The moving half of a camera joint turns on bearings, carries a motor's rotor in two joints of three, and drives a 22 mm frame tube.

Datum: the joint's mounting face, on the axis; z runs forward, mm.

- Bearings: 28 outside, 7 wide, at z = 8 to 15 and 25 to 32. The joint without a motor has only the rear one, and its hub, bearing and clamps stand 1 further forward.
- Rotor: 33 bore, z = 10 to 24. Encoder magnet: the same bore, z = 8 to 10.
- The fixed housing ends at z = 32 with a 43 opening. Stop screws stand on it at radius 26.5, with heads 5.5 across and 3 high: two at ±15° on one joint, one at 30° on the others. They must allow 50° each way, and 35 and 95°.
- Two tube clamps sit at z = 36, at y = ±9. Their M3 bolts, at x = ±15, reach 8 past that face.

Landing: 280 N across the axis at z = 135. Peak torque: 1 N m. Sixty a year.

Bearings, rotor and magnet must share one axis, so the hub is turned in 7075-T6, and only its relief and threads are added by milling.

Inside, two 28.02 mm seats take the bearings with retaining compound. A 25.6 mm land between them keeps the outer rings 10 mm apart. Outside, a 32.96 mm sleeve carries rotor and magnet, bonded against a shoulder at z = 24.

In front the body grows to 42 mm, to hold the clamps' threads, which are 9 mm deep. At the clamps' face the landing bends it by 280 N x 99 mm = 28 N m, and the two most loaded bolts pull about 0.4 kN each.

The flange is 56 mm across and 3.5 mm thick, and runs 0.5 mm in front of the housing, or 1.5 mm in the joint without a motor. Outside radius 23 it is cut away over 142°. A screw head takes up about 6° to each side, which leaves the travel asked for.

The model, in FreeCAD:

```python
"""Joint hub."""

import FreeCAD as App
import Part
from FreeCAD import Vector
import math

CLAMP_PITCH = 30
LEAD_IN = 0.5
BOND, SLIDE = 0.04, 0.02  # play of a motor's bonded seats, and of a bearing's, which take retaining compound
BEARING_SHOULDER = 1.2
JOINT_MOTOR = dict(d=60, stack=10, ends=4.5, gap_d=43, bore=33, rim=1.8)  # frameless 60 x 10
JOINT_BEARING, JOINT_BEARINGS = (15, 28, 7, 19.2), (8, 25)  # 6902: bore, outside, width, inner ring
JOINT_STACK = 12
JOINT_FACE, JOINT_FLANGE_D, JOINT_FLANGE_T, JOINT_BODY, JOINT_RECESS = 36, 56, 3.5, (42, 25), 29.2
OUTPUT_CLAMPS = (-9, 9)
STOP_RELIEF = 23
STOP_HALF = 71


def polar(r, angle):
    return Vector(r * math.cos(math.radians(angle)), r * math.sin(math.radians(angle)), 0)


def clamp_holes(*stations):
    return [(x, side * CLAMP_PITCH / 2) for x in stations for side in (1, -1)]


def sector(inner, outer, half, heading, radius, height):
    low, high = heading - half, heading + half
    wire = Part.Wire([
        Part.Arc(polar(inner, low), polar(inner, heading), polar(inner, high)).toShape(),
        Part.makeLine(polar(inner, high), polar(outer, high)),
        Part.Arc(polar(outer, high), polar(outer, heading), polar(outer, low)).toShape(),
        Part.makeLine(polar(outer, low), polar(inner, low)),
    ])
    solid = Part.Face(wire).extrude(Vector(0, 0, height))
    corners = [e for e in solid.Edges if abs(e.BoundBox.ZLength - height) < 0.01]
    return solid.makeFillet(radius, corners)


def section(profile):
    """Half the section of a round piece, from (diameter, z) or (diameter, z, chamfer) corners."""
    points = [Vector(d / 2, 0, z) for d, z in chamfered(profile)]
    return Part.Face(Part.makePolygon(points + points[:1]))


def chamfered(profile):
    points = []
    for k, (d, z, *edge) in enumerate(profile):
        if not edge:
            points.append((d, z))
            continue
        for other in (profile[k - 1], profile[(k + 1) % len(profile)]):
            share = edge[0] / math.hypot((other[0] - d) / 2, other[1] - z)
            points.append((d + (other[0] - d) * share, z + (other[1] - z) * share))
    return points


OUTPUT_BOLTS = [(y, x) for x, y in clamp_holes(*OUTPUT_CLAMPS)]
TAPPED = dict(joint_hub=(9, 10))  # depth of thread and of hole


def bearing_seats(bearing, places, recess, face):
    """From the flange's face back: the recess, the front seat, the land between the outer rings, the rear seat."""
    _, outer, width, _ = bearing
    seat, land = outer + SLIDE, outer - 2 * BEARING_SHOULDER
    return [(recess, face, LEAD_IN), (recess, places[1] + width), (seat, places[1] + width, 0.3), (seat, places[1]), (land, places[1]),
            (land, places[0] + width), (seat, places[0] + width), (seat, places[0], 0.3)]


JOINT_SHOULDER = JOINT_STACK + JOINT_MOTOR["stack"] + 2
JOINT_HUB_PROFILE = [
    (JOINT_MOTOR["bore"] - BOND, JOINT_BEARINGS[0], 0.3), (JOINT_MOTOR["bore"] - BOND, JOINT_SHOULDER), (JOINT_MOTOR["bore"] + 4, JOINT_SHOULDER),
    (JOINT_MOTOR["bore"] + 4, JOINT_BODY[1]), JOINT_BODY, (JOINT_BODY[0], JOINT_FACE - JOINT_FLANGE_T), (JOINT_FLANGE_D, JOINT_FACE - JOINT_FLANGE_T, 0.3),
    (JOINT_FLANGE_D, JOINT_FACE, LEAD_IN), *bearing_seats(JOINT_BEARING, JOINT_BEARINGS, JOINT_RECESS, JOINT_FACE)]


def stop_relief():
    return sector(STOP_RELIEF, JOINT_FLANGE_D, STOP_HALF, 0, 2.2, JOINT_FACE)


relief = stop_relief()
hub = section(JOINT_HUB_PROFILE).revolve(Vector(0, 0, 0), Vector(0, 0, 1), 360)
hub = hub.cut(relief)
for x, y in OUTPUT_BOLTS:
    hub = hub.cut(Part.makeCylinder(3 / 2, TAPPED["joint_hub"][1], Vector(x, y, JOINT_FACE), Vector(0, 0, -1)))  # M3

result = hub
Part.show(result)
```
